Three cross beams of the cart have a second job: battery trays stand on their lower flanges. That flange is your part, 300 a year.

Take the beam's centre as datum, x along the beam and y across it.
- The beam's two webs stand on the flange, 130 over their outsides.
- The flange runs between two girder webs 1270 apart.
- A tray may lie on either side. Its edge is at y = 100, and it needs at least 30 mm to rest on.
- Each tray has bolt holes at x = ±465, y = 125 from this beam's centre. M10 bolts enter from above and reach 18 mm below the tray. Nobody can hold a nut underneath.

Loads: 1.15 kN from each tray, and a pull of 70 kN along x from beam bending. Expect battery drips. Keep the three parts interchangeable.

Since no nut can be held below, the flange itself takes the threads. That sets its thickness: 20 mm S235 gives the M10 bolts their full 18 mm of thread without the tip coming through. The beam's pull alone would ask far less: 70 kN over (280 - 20) x 20 mm, at the holes, is 13 MPa.

At 280 wide it reaches 140 from the centre, so it reaches 40 mm under each tray and the bolts sit 15 in from the edge. No separate brackets are needed.

The plate is plasma-cut to 1270 x 280. The four holes are drilled and tapped from a template after welding, because heat would shift them. All three plates get both rows of threads, though the outer beams use only one, so no plate can land in the wrong place.

The model, in build123d:

```python
"""Battery sole."""

from build123d import *

GAUGE, GAUGE_PLAY = 1435, 15  # standard gauge, P24 rail
WHEEL_W = 100
FLANGE_W = 25
WHEEL_X = (GAUGE - GAUGE_PLAY) / 2 - FLANGE_W + WHEEL_W / 2
GIRDER_W = 200
INNER_X = WHEEL_X - GIRDER_W / 2
TOP_T = 20
BAY_PITCH = 680
BATTERY_SOLE_W = 280
TRAY_BOLT_X, TRAY_BOLT_Y = 465, 215


def grid(pitch_x, pitch_y):
    return [(i * pitch_x / 2, j * pitch_y / 2) for j in (-1, 1) for i in (-1, 1)]


SOLE_BOLTS = grid(2 * TRAY_BOLT_X, BAY_PITCH - 2 * TRAY_BOLT_Y)

with BuildPart() as part:
    Box(2 * INNER_X, BATTERY_SOLE_W, TOP_T)
    with Locations(*SOLE_BOLTS):
        Hole(10 / 2)  # M10

result = part.part
```
